An electric cylinder that tilts a milling head needs its drive screw; 120 a year. It moves a nut by 83 mm at 5 mm/s, pushes or pulls 800 N, and must hold 1,200 N with the power off, as there is no brake.

Datum: the front face of the bearing, z forward. The bearing is 8 x 22 x 11 mm, double-row, takes thrust both ways and lies behind the datum. A gearmotor of 0.8 N m drives from the rear by a flat tang, 1.94 mm thick, from z = -16.1 to -12.6.

The nut is 18 mm long. It starts at z = 2 and ends its stroke at z = 85. It is fixed in a hollow rod with an 11 mm bore, which is closed at z = 104 when drawn in. The space is greased and sealed.

Holding without a brake decides the thread. Tr8x1.5 has a lead angle of 3.8 degrees, less than the friction angle of greased steel on bronze (about 6 degrees at 0.1), so it locks itself.

I turn the screw from quenched and tempered 420 stainless. The weakest section is the 5.8 mm relief behind the thread: 1,200 N there gives 45 MPa. At full stroke 85 mm stand free in front of the bearing; even taken as a free-standing column, the thread's core bears about 4,900 N before it buckles.

A 12 mm collar, 2 mm wide, rests on the bearing's front, and an M8x1 thread behind takes a lock nut, so push and pull both reach the bearing. The collar is also the stop for the nut. The thread ends at z = 100, 4 mm short of the rod's closed end. A 2 mm slot, 3.5 mm deep, takes the motor's tang, which passes on torque and leaves the thrust to the bearing.

The model, in build123d:

```python
"""Tilt screw. z runs forward as in the brief, but the datum, the bearing's front face, lies at z = 112 here."""

import math
from build123d import *

CH = -0.5                      # lead-in chamfer; in an outline a negative corner is a chamfer, a positive one a radius
X, Y, Z = Vector(1, 0, 0), Vector(0, 1, 0), Vector(0, 0, 1)
BOTH = (-1, 1)
TILT_SCREW_D = 8
TILT_LEAD = 1.5
THRUST_S = 112
NUT_S = 114
TILT_SCREW_END = 212


def sin(degrees):
    return math.sin(math.radians(degrees))


def cos(degrees):
    return math.cos(math.radians(degrees))


def outline(points):
    """A closed sketch through (u, v) or (u, v, corner)."""
    corners = []
    for k, point in enumerate(points):
        here, size = Vector(point[:2]), point[2] if len(point) > 2 else 0
        back, on = ((Vector(points[(k + n) % len(points)][:2]) - here).normalized() for n in BOTH)
        half = back.get_angle(on) / 2
        leg = size * cos(half) / sin(half) if size > 0 else -size
        crown = here + (back + on).normalized() * (size / sin(half) - size) if size > 0 else None
        corners.append((here + back * leg, crown, here + on * leg))
    edges = []
    for (start, crown, end), following in zip(corners, corners[1:] + corners[:1]):
        if (end - start).length > 1e-6:
            edges.append(Edge.make_three_point_arc(start, crown, end) if crown is not None else Edge.make_line(start, end))
        if (following[0] - end).length > 1e-6:
            edges.append(Edge.make_line(end, following[0]))
    face = Face(Wire(edges))
    return face if face.normal_at().Z > 0 else -face


def rect(u0, u1, v0, v1, corner=0):
    return outline([(u0, v0, corner), (u1, v0, corner), (u1, v1, corner), (u0, v1, corner)])


def across(axis, at):
    """The sketch plane across an axis: (y, z) for X, (x, z) for Y, (x, y) for Z."""
    return Plane(axis * at, x_dir=Y if axis == X else X, z_dir=-Y if axis == Y else axis)


def pad(sketch, axis, start, end, mode=Mode.ADD):
    faces = sketch if isinstance(sketch, list) else sketch.faces()
    extrude([across(axis, start) * face for face in faces], end - start, dir=axis, mode=mode)


def pocket(sketch, axis, start, end):
    pad(sketch, axis, start, end, Mode.SUBTRACT)


def half_section(profile, way, through):
    radial = Y if abs(way.X) > 0.9 else X - way * way.X
    return Plane(through, x_dir=radial, z_dir=radial.cross(way)) * outline([(d / 2, *rest) for d, *rest in profile])


def turn(profile, way=Z, through=(0, 0, 0), mode=Mode.ADD):
    """Revolves a profile of (diameter, place along the axis, corner)."""
    revolve(half_section(profile, way, through), Axis(through, way), mode=mode)


def thread_relief(d, pitch, shoulder, way):
    """From a shoulder to the start of a male thread that runs that way along the axis."""
    root, end = round(d - 1.5 * pitch, 1), shoulder + way * 2 * pitch
    return [(root, shoulder), (root, end), (d, end)]


with BuildPart() as screw:                                                         # Tr8x1.5
    turn([(0, 96), (8, 96, CH), (8, THRUST_S), (12, THRUST_S), (12, NUT_S), *thread_relief(TILT_SCREW_D, TILT_LEAD, NUT_S, 1), (TILT_SCREW_D, TILT_SCREW_END, -1), (0, TILT_SCREW_END)])
    pocket(rect(-5, 5, -1, 1), Z, 96, 99.5)

result = screw.part
```
